- Carries the left steering grip of a hanging glass lifter, at the foot of a handle that comes down from the lifter's head.
- Handle: 35 mm square steel tube with a 4 mm wall, its lower end cut at 45 degrees to turn a corner toward the operator. Datum: where the two axes meet.
- Grip bar: 16 mm round steel, level, pointing straight out to the left, its axis 96.5 mm in front of the datum.
- Load: 300 N in any direction at the grip's outer end, 171 mm from the handle's outer side.
- The front end is closed by a push-in plug that reaches 11 mm inside.
- Indoors, handled all day. 150 a year.

The handle arrives as a 45 degree cut in 35 x 35 x 4 mm tube, so the same tube in S355, sawn to the same mitre, makes a clean welded corner. A vertical push twists the stub: 300 N x 188.5 mm = 57 N m, which is only 7 MPa in this section.

The bar needs more care. I drill 16.2 mm through the outer wall only. The bar passes through it, crosses the tube and butts against the inside of the far wall, which sets its depth without a jig stop. It is welded round the hole, and the inner face stays smooth.

The stub is 118.5 mm long from the corner. The bar's front edge is at 104.5 mm and the plug reaches back to 107.5 mm, so the two clear each other by 3 mm.

CAD program (CadQuery, mm):

```python
"""Left stub. From the datum x runs toward the operator, y up and z out to the left."""

import cadquery as cq

PLATE = 8
HEAD_W = 94
HEAD_FRONT = HEAD_W + PLATE
HANDLE_TUBE = 35
HANDLE_WALL = 4
STUB_END = 238
HANDLE_W = HEAD_FRONT + HANDLE_TUBE / 2
GRIP_W = 216
GRIP_HOLE = 16.2


def rounded_bar(size, radius, x0, x1):
    return (
        cq.Workplane("YZ", origin=(x0, 0, 0))
        .rect(size, size)
        .extrude(x1 - x0)
        .edges("|X")
        .fillet(radius)
    )


def box_section(size, wall, x0, x1):
    outer = rounded_bar(size, 2 * wall, x0, x1)
    return outer.cut(rounded_bar(size - 2 * wall, wall, x0, x1))


hand = -1

# The start is mitred at 45 degrees about z, through the datum
mitre = (
    cq.Workplane("XY")
    .polyline([(-HANDLE_TUBE, -HANDLE_TUBE), (HANDLE_TUBE, HANDLE_TUBE), (-HANDLE_TUBE, HANDLE_TUBE)])
    .close()
    .extrude(HANDLE_TUBE, both=True)
)

grip_hole = (
    cq.Workplane("XY", origin=(GRIP_W - HANDLE_W, 0, 0))
    .circle(GRIP_HOLE / 2)
    .extrude(-hand * HANDLE_TUBE)
)

stub = (
    box_section(HANDLE_TUBE, HANDLE_WALL, -HANDLE_TUBE, STUB_END - HANDLE_W)
    .cut(mitre)
    .cut(grip_hole)
)

result = stub
```
